Moving half of an injection mould. Datum: plan centre, underside z=0, parting face z=150; mm.

1. Core: 250×180×65 deep, R25, centre (-40,-10), 30 MPa; M10 screws from below, (±100,±65) from centre.
2. Straight slide: 142 wide, y=0, exits +x, floor z=108; rails 23×5 sunk, M8 at (115,±60),(185,±60); wear plate x=172.
3. Oblique slide: 142 wide, mouth (67,-198,45), turned 28°, dipping 25°. Along ramp: M10 (±56,33),(±56,86),(0,102),(-24,102); 6 mm pins (±43,46); key 138×16×2 at 33; wear plate at 48.
4. Wear plates: 84×70×4, M6 at (±32,±24).
5. Guide pillars 35: (186,143),(-188,±143),(188,-143).
6. Return pins 20: (±199,±86).
7. Ejector pillars 25, bushes 35 rising 20: (110,-10),(-190,-10),(-40,70),(-40,-90).
8. M16: (0,±145),(±120,±145); dowels 20: (±60,±145).
9. Spacers 244 apart; 70 mm supports (-110,-7),(15,3). Floor bends ≤0.05.
10. Water: G1/4, face x=-225; O-rings 12×2.5 at (-140,-40),(-140,20).
11. Yearly: 100. Crane-lifted; bars part the halves.

Deep pockets and fitted bores in one block call for a steel that needs no hardening afterwards, so this is P20, milled from a forged block. The oblique pocket is cut on a tilted set-up.

The core leaves an 85 mm floor. As a bare strip over 244 mm it would bend about 0.12 mm, so it relies on the two supports. I estimate 0.044 mm with them, still to be tested.

The oblique mouth lies outside a 380 mm wide block. The front therefore projects 40 mm, and is cut square to the slide at the mouth.

Guide pillars grip only above a 65 mm relief, which shortens the pressing. Return pins run in the top 50 mm and have 21 mm clearance holes below. Recesses 25 mm deep take the rising bushes with 5 mm to spare.

Pry gaps 5 mm deep at the corners let bars part the halves without touching the faces that meet. M20 threads front and rear take the crane.

The part in CadQuery (millimetres):

```python
"""Moving holder."""

from math import cos, radians, sin, tan
import cadquery as cq

LENGTH, WIDTH, CORNER, EDGE = 450, 380, 25, 1.5
MOVING_T = 150
PROJECTION = 40
SMALL_CORNER = 5
END, SIDE = LENGTH / 2, WIDTH / 2
FRONT = -SIDE - PROJECTION
LEAD_IN = 0.5
G_QUARTER = 13.16  # ISO 228 G1/4
PITCH = {6: 1, 8: 1.25, 10: 1.5, 12: 1.75, 16: 2, 20: 2.5, G_QUARTER: 1.337}
CAP_HOLE = {6: (6.6, 11, 7), 10: (11, 18, 11), 12: (13.5, 20, 13), 16: (17.5, 26, 17)}  # hole, counterbore, its depth
BREAK = 1


def four(x, y):
    return [(x, y), (-x, y), (-x, -y), (x, -y)]


GUIDE_X, GUIDE_Y = 188, 143
GUIDE_OFFSET = 2  # one pillar stands off the pattern, so the halves close one way only
GUIDES = [(GUIDE_X - GUIDE_OFFSET, GUIDE_Y), *four(GUIDE_X, GUIDE_Y)[1:]]
PILLAR_D = 35
PILLAR_HEAD = 40
HEAD_H = 8
PILLAR_RELIEF = 65
SUNK = 0.1
PRY_X, PRY_Y, PRY_DEPTH = 155, 115, 5
LIFT_TAP = (20, 34)
REAR_LIFTS = (-100, 100)  # with the front one they sling the holder level
EYE_X = -36
EYE_Z = 78
STRAP_TAP = (8, 14)
STRAP_Y = 107
MOVING_STRAP_Z = 70
BRACKET_TAP = (12, 20)
MOVING_BRACKET = (46, 89)
INSERT_X = -40
INSERT_Y = -10
INSERT_L = 250
INSERT_W = 180
INSERT_R = 25
CORE_DEPTH = 65
CORE_FLOOR = MOVING_T - CORE_DEPTH
INSERT_SCREWS = [(INSERT_X + x, INSERT_Y + y) for x, y in four(INSERT_L / 2 - INSERT_R, INSERT_W / 2 - INSERT_R)]
POCKET_TAP = (10, 16)
PORT_TAP, WATER_L, RISER_D, RISER_L = (G_QUARTER, 14), 93, 10, 16
RISERS = [(INSERT_SCREWS[1][0], INSERT_Y + y) for y in (-30, 30)]  # between two insert screws, which squeeze the rings
O_RING_SEAT = (17, 2)  # for an O-ring 12 x 2.5
MOVING_WATER_Z = CORE_FLOOR - RISER_L
SLIDE_W, SEAT_R, POCKET_R = 142, 6, 16
WEAR_W, WEAR_L, WEAR_DEPTH, WEAR_HOLES, WEAR_TAP = 70, 84, 4, four(24, 32), (6, 10)
STRAIGHT_Z, STRAIGHT_WEAR_X, RAIL_W, RAIL_DEPTH = 108, 172, 23, 5
RAIL_HOLES, RAIL_TAP = [(x, y) for x in (115, 185) for y in (-60, 60)], (8, 14)
MOUTH, SKEW, DIP, RAMP_L, RAMP_WEAR = (67, -198, 45), 28, 25, 210, 48
KEY_AT, KEY_L, KEY_W, KEY_DEPTH = 33, 138, 16, 2
RAMP_HOLES = [(x, y, z) for x in (-56, 56) for y, z in ((KEY_AT, -KEY_DEPTH), (86, 0))]
RAMP_PINS, RAMP_PIN_D, RAMP_PIN_DEPTH = [(-43, 46), (43, 46)], 6, 10
CATCHES, CATCH_TAP = [(0, 102), (-24, 102)], (10, 24)  # the oblique slide's ball catch and stop screw
RAMP = cq.Location(MOUTH, (0, 0, 1), SKEW) * cq.Location((0, 0, 0), (1, 0, 0), DIP)
STRAIGHT_SEAT = cq.Location((STRAIGHT_WEAR_X, 0, STRAIGHT_Z), (0, 0, 1), 90)
OBLIQUE_SEAT = RAMP * cq.Location((0, RAMP_WEAR, 0))
RETURNS = four(199, 86)
RETURN_D = 20
RETURN_CLEAR, RETURN_LAND = 21, 50
EJECTOR_GUIDES = [(INSERT_X + x, INSERT_Y + y) for x, y in ((150, 0), (0, 80), (-150, 0), (0, -80))]  # centred on the core
EJECTOR_D = 25
EJECTOR_SPIGOT = 20
SLEEVE_CLEAR, SLEEVE_RECESS = 37, 25  # the long bushes run into the moving holder
MAIN_Y = 145
MAIN_TAP = (16, 36)
MAINS = [(x, y) for y in (-MAIN_Y, MAIN_Y) for x in (-120, 0, 120)]
DOWELS = four(60, MAIN_Y)
DOWEL_D = 20
DOWEL_SEAT = 15
ROOM = 1  # clearance round heads and over the ends of pins
RIGHT_AND_BACK = [(END - CORNER, -SIDE), (END, CORNER - SIDE), (END, SIDE - CORNER), (END - CORNER, SIDE),
                  (CORNER - END, SIDE), (-END, SIDE - CORNER)]
NOOK_X, NOOK_Y = MOUTH[0] + SLIDE_W / 2 * cos(radians(SKEW)), MOUTH[1] + SLIDE_W / 2 * sin(radians(SKEW))
MOVING_PLAN = [*RIGHT_AND_BACK, (-END, FRONT + SMALL_CORNER), (SMALL_CORNER - END, FRONT),
               (NOOK_X - (NOOK_Y - FRONT) / tan(radians(SKEW)), FRONT), (NOOK_X, NOOK_Y),
               (NOOK_X + (NOOK_Y + SIDE) * tan(radians(SKEW)), -SIDE)]


def above(points, z=0):
    return [cq.Location((x, y, z)) for x, y in points]


def below(points, z=0):
    return [cq.Location((x, y, z), (1, 0, 0), 180) for x, y in points]


def on_ends(xs, y, z):
    return [cq.Location((x, side * y, z), (0, 1, 0), 90 if x > 0 else -90) for x in xs for side in (-1, 1)]


def on_side(xs, y, z):
    return [cq.Location((x, y, z), (1, 0, 0), 90 if y < 0 else -90) for x in xs]


def core_d(size):
    return round(size - PITCH[size], 1)


def mouth_d(size):
    return 14 if size == G_QUARTER else round(1.2 * size, 1)


def tapped(part, places, size, depth, run_out=3):
    """A countersunk blind thread at the places, drilled run_out pitches deeper."""
    part = part.pushPoints(places).cskHole(size, mouth_d(size), 90, depth)
    return part.pushPoints(places).hole(core_d(size), depth + run_out * PITCH[size])


def fitted(part, places, d, depth):
    return part.pushPoints(places).cskHole(d, d + 2 * LEAD_IN, 90, depth)


part = (
    cq.Workplane("XY")
    .polyline(MOVING_PLAN)
    .close()
    .extrude(MOVING_T)
    .edges(cq.selectors.NearestToPointSelector((NOOK_X, NOOK_Y, MOVING_T / 2)))
    .fillet(POCKET_R)
    .faces("|Z")
    .edges()
    .chamfer(EDGE)
)

# Pry gaps at the corners
pry_gaps = (
    cq.Workplane("XY", origin=(0, 0, MOVING_T))
    .pushPoints(four(PRY_X + END / 2, PRY_Y + SIDE / 2))
    .rect(END, SIDE)
    .extrude(-PRY_DEPTH)
    .edges("|Z")
    .fillet(POCKET_R)
)
part = (
    part.cut(pry_gaps)
    .edges()
    .filter(
        lambda e: abs(e.Center().z - (MOVING_T - PRY_DEPTH)) < 0.01
        and min(abs(e.Center().x) - PRY_X, abs(e.Center().y) - PRY_Y) > POCKET_R
    )
    .chamfer(EDGE)
)

# Core pocket
core_pocket = (
    cq.Workplane("XY", origin=(INSERT_X, INSERT_Y, MOVING_T))
    .rect(INSERT_L, INSERT_W)
    .extrude(-CORE_DEPTH)
    .edges("|Z")
    .fillet(INSERT_R)
)
part = part.cut(core_pocket)
part = part.pushPoints(below(INSERT_SCREWS)).cboreHole(*CAP_HOLE[POCKET_TAP[0]], CORE_FLOOR)

# Straight slide pocket, with a groove for each rail
straight_pocket = (
    cq.Workplane("XY", origin=(END, 0, STRAIGHT_Z))
    .rect(LENGTH, SLIDE_W)
    .extrude(MOVING_T)
    .rarray(1, SLIDE_W - RAIL_W, 1, 2)
    .rect(LENGTH, RAIL_W)
    .extrude(-RAIL_DEPTH)
)
part = (
    part.cut(straight_pocket)
    .faces(">X")
    .edges(
        cq.selectors.BoxSelector(
            (END - ROOM, -SLIDE_W / 2 - ROOM, STRAIGHT_Z - BREAK), (END + ROOM, SLIDE_W / 2 + ROOM, MOVING_T)
        )
    )
    .chamfer(BREAK)
)
part = tapped(part, above(RAIL_HOLES, STRAIGHT_Z - RAIL_DEPTH), *RAIL_TAP)

# Oblique slide pocket, with a key seat, two screws and a dowel for each rail
ramp_plane = cq.Plane(RAMP)
part = part.cut(cq.Workplane(ramp_plane).rect(SLIDE_W, 2 * RAMP_L).extrude(MOVING_T))
part = part.cut(cq.Workplane(ramp_plane).center(0, KEY_AT).slot2D(KEY_L, KEY_W).extrude(-KEY_DEPTH))
part = tapped(part, [RAMP * cq.Location(point) for point in RAMP_HOLES], *POCKET_TAP)
part = part.pushPoints([RAMP * place for place in above(RAMP_PINS)]).hole(RAMP_PIN_D, RAMP_PIN_DEPTH)
part = tapped(part, [RAMP * place for place in above(CATCHES)], *CATCH_TAP)

# Wear plate seats
wear_seat = cq.Workplane("XY").rect(WEAR_W, WEAR_L).extrude(-WEAR_DEPTH).edges("|Z").fillet(SEAT_R)
for seat in (STRAIGHT_SEAT, OBLIQUE_SEAT):
    part = part.cut(cq.Workplane(obj=wear_seat.val().moved(seat)))
    part = tapped(part, [seat * place for place in above(WEAR_HOLES, -WEAR_DEPTH)], *WEAR_TAP)

# Underside: pillars, return pins, dowels and main screws
part = part.pushPoints(below(GUIDES)).cboreHole(PILLAR_D + ROOM, PILLAR_HEAD + ROOM, HEAD_H + SUNK, PILLAR_RELIEF)
part = fitted(part, below(GUIDES, PILLAR_RELIEF), PILLAR_D, MOVING_T)
part = part.pushPoints(below(RETURNS)).hole(RETURN_CLEAR, MOVING_T - RETURN_LAND)
part = fitted(part, below(RETURNS, MOVING_T - RETURN_LAND), RETURN_D, RETURN_LAND)
part = part.pushPoints(below(EJECTOR_GUIDES)).hole(SLEEVE_CLEAR, SLEEVE_RECESS)
part = fitted(part, below(EJECTOR_GUIDES, SLEEVE_RECESS), EJECTOR_D, EJECTOR_SPIGOT + ROOM)
part = fitted(part, below(DOWELS), DOWEL_D, DOWEL_SEAT)
part = tapped(part, below(MAINS), *MAIN_TAP)

# Sides: threads for lifting, for straps and for the straight slide's stop plate
part = tapped(part, on_side([EYE_X], FRONT, EYE_Z) + on_side(REAR_LIFTS, SIDE, EYE_Z), *LIFT_TAP)
part = tapped(part, on_ends([-END, END], STRAP_Y, MOVING_STRAP_Z), *STRAP_TAP)
part = tapped(part, on_ends([END], *MOVING_BRACKET), *BRACKET_TAP)

# Water ways
ports = [cq.Location((-END, y, MOVING_WATER_Z), (0, 1, 0), -90) for _, y in RISERS]
part = tapped(part, ports, *PORT_TAP)
part = part.pushPoints(ports).hole(core_d(G_QUARTER), WATER_L)
part = part.pushPoints(above(RISERS, CORE_FLOOR)).cboreHole(RISER_D, *O_RING_SEAT, RISER_L)

result = part
```
